The lower half of a rotary evaporator's upright condenser takes in solvent vapour at 20 mbar, passes distillate to a receiver holding 10 N, and is autoclaved at 121 °C; 2,000 are needed a year. Measured up from the centre of its KS 35/20 ball joint, the upper jaw of the receiver's clamp seats on the ball's back at 5.5 mm with a 30 mm hole, a vapour axis 30° from level crosses at 86.5 mm, a GL14 cooling port faces the rear at 112 mm with its end 57 mm out, and the 68 mm upper half joins for good at 258 mm, after coils 57 mm across have gone in, the lower one fused to the port by its 7 mm tube. Down the vapour axis, a flat face 77 mm from the crossing meets a 49.8 mm seal, held by a spring ring of 42 mm bore, and a turning 22 mm tube reaches to 25 mm from the crossing and must catch no distillate; up the axis, an NS 19/38 stopcock plug has its wide end at 103 mm and an 8 mm feed hose joins at 83 mm.

Five detachable connections meet in one vessel that is evacuated, heated and washed with solvents, so it is borosilicate glass 3.3, worked on the glass lathe from 68 mm tube with the arms fused on. The ball is left 0.1 mm oversize and ground.

With 2 mm walls, full vacuum puts 0.1 × 34 / 2 = 1.7 MPa of compression in the jacket. The 64 mm bore leaves the coils 3.5 mm all round.

Distillate falls from the coils straight past the vapour inlet. A drip tube, 32 mm outside, therefore runs from the neck into the jacket, round the turning tube and 3.4 mm clear of it. Its mouth is cut 38° off square, so the upper edge reaches 25 mm further along the axis than the lower one and hoods the opening. Drops run off it to the 20 mm outlet in the ball.

The neck ends in a flange 49.6 mm across on a 42 mm shank, which gives the spring ring a shoulder. The feed barb leaves the stopcock's socket square to its axis, pointing down.

The model, in CadQuery:

```python
"""Condenser foot.

z = 0 lies 274 mm below the centre of the ball; +Y is the rear, and the neck is on the +X side.
Arms on the vapour axis are drawn with z pointing down that axis, and the crossing at z = -125.
"""

from math import atan2, cos, degrees, radians, sin, tan
import cadquery as cq

TILT = 30
PIVOT_Z = 298
SEAL_FACE = -48
GLASS_T = 2


def on_ball(r, z, angle):
    """A point of a ball about (0, z), so many degrees above its equator."""
    return (r * cos(radians(angle)), z + r * sin(radians(angle)))


NECK_RIM = [(24.8, -53), (24.8, SEAL_FACE)]
NECK_OUT = [(29, -120), (29, -102, 8), (21, -82, 8), (21, -54), (23.8, -54), *NECK_RIM]
NECK_BORE = [(27, -121), (27, -102.4, 6), (18.5, -82, 10), (18.5, SEAL_FACE)]
MOUTH_Z, MOUTH_SLANT = -130, 38  # the drip tube is cut aslant, so that its top hoods its mouth
DRIP_TUBE, DRIP_BORE = [(16, -145), (16, -84, 4), (20, -77)], [(14.4, -145), (14.4, -83.6, 5.6), (18.6, -76.2)]
PLUG_D = 18.8
PLUG_L = 38
PLUG_Z = -228
FEED_Z = -208
PLUG_CONE = [(PLUG_D / 2, PLUG_Z), (PLUG_D / 2 - PLUG_L / 20, PLUG_Z + PLUG_L)]
COCK_OUT = [(14, PLUG_Z, 1.2), (14, PLUG_Z + 3.5, 1.2), (12, PLUG_Z + 3.5), (10.5, -190), (11.5, -187), (11.5, -150)]
COCK_BORE = [*PLUG_CONE, (9.5, -186), (9.5, -149)]
FEED_BARB = [(4, 9.5), (4, 27), (4.8, 27.5), (4, 31), (4.8, 31.5), (4, 35), (4.5, 36), (4, 38)]
CROSSING = -125  # where the vapour axis meets the condenser's
CONDENSER_X = CROSSING * cos(radians(TILT))
JACKET_R = 34
JACKET_SEAM = 532
PORT_Z = 624
BALL_R = 17.5
BALL_Z = 274
BALL = [on_ball(BALL_R, BALL_Z, -45), (*on_ball(BALL_R, BALL_Z, 12), *on_ball(BALL_R, BALL_Z, -20))]
BALL_BACK_D = 30  # where the clamp's upper jaw seats on the ball's sloping back
FOOT_OUT = [*BALL, (BALL_BACK_D / 2, BALL_Z + 5.5), (13, BALL_Z + 8, 2), (13, 309, 6), (JACKET_R, 322, 16), (JACKET_R, JACKET_SEAM)]
FOOT_BORE = [(10, BALL[0][1]), (10, 280), (11, 284), (11, 310.1, 8), (JACKET_R - GLASS_T, 323.1, 14), (JACKET_R - GLASS_T, JACKET_SEAM)]
GL_D = 14
PORT_END = 57
PORT_OUT = [(8, 32.5), (8, 34.5), (6, 37), (6, 45), (GL_D / 2, 46), (GL_D / 2, PORT_END)]
PORT_BORE = [(2.5, 31.6), (2.5, 33), (4.2, 37), (4.2, PORT_END)]
COIL_D = 7
COIL_R = 25
COIL_P = 15.6
CURL_R = STRAIGHT = 1.5 * COIL_D  # a straight between bends
CURL_P = 20
REACH = COIL_R - CURL_R
CURL = 90 + 2 * degrees(atan2(STRAIGHT, REACH))  # turns the tube to face the axis
PORT_SPAN = (2 * CURL * CURL_P + (540 - 2 * CURL) * COIL_P) / 360 + 13.5 * COIL_P  # sets the helices half a pitch apart
SLANT = cq.Location((-CONDENSER_X, 0, PIVOT_Z), (0, 1, 0), 90 + TILT)  # the vapour axis, as the condenser has it


def outline(points):
    """A closed profile of lines (x, y) and arcs (x, y, middle x, middle y), with its corners (x, y, r) rounded."""
    profile = cq.Workplane("XZ").moveTo(*points[0])
    for k, p in enumerate(points[1:], 1):
        if len(p) == 3:
            here = cq.Vector(p[0], p[1])
            a, b = ((cq.Vector(*points[i % len(points)][:2]) - here).normalized() for i in (k - 1, k + 1))
            half = a.getAngle(b) / 2
            start, end = here + a * (p[2] / tan(half)), here + b * (p[2] / tan(half))
            middle = here + (a + b).normalized() * (p[2] / sin(half) - p[2])
            profile = profile.lineTo(start.x, start.y).threePointArc((middle.x, middle.y), (end.x, end.y))
        elif len(p) == 4:
            profile = profile.threePointArc(p[2:], p[:2])
        else:
            profile = profile.lineTo(*p)
    return profile.close()


def filled(profile):
    """A profile closed along the axis."""
    return [(0, profile[0][1]), *profile, (0, profile[-1][1])]


def turn(profile, at=cq.Location()):
    """Revolves a closed profile about z."""
    solid = outline(profile).revolve(360, (0, 0), (0, 1)).val()
    return cq.Workplane(obj=solid.moved(at))


FEED_ARM = SLANT * cq.Location((0, 0, FEED_Z), (0, 1, 0), 90)
FEED_BORE = [(2, 6), (2, FEED_BARB[-1][1])]
PORT_ARM = cq.Location((0, 0, PORT_Z - PORT_SPAN), (1, 0, 0), -90)
FOOT_ARMS = [(SLANT, NECK_OUT, NECK_BORE), (SLANT, COCK_OUT, COCK_BORE), (FEED_ARM, FEED_BARB, FEED_BORE), (PORT_ARM, PORT_OUT, PORT_BORE)]

foot = turn(filled(FOOT_OUT))
for at, outside, _ in FOOT_ARMS:
    foot = foot.union(turn(filled(outside), at))
foot = foot.cut(turn(filled(FOOT_BORE)))
for at, _, bore in FOOT_ARMS:
    foot = foot.cut(turn(filled(bore), at))

mouth = SLANT * cq.Location((0, 0, MOUTH_Z), (0, 1, 0), -MOUTH_SLANT)
below_mouth = cq.Workplane("XY").rect(80, 80).extrude(-40).val().moved(mouth)
drip_tube = turn(DRIP_TUBE + DRIP_BORE[::-1], SLANT).cut(cq.Workplane(obj=below_mouth))

result = foot.union(drip_tube)
```
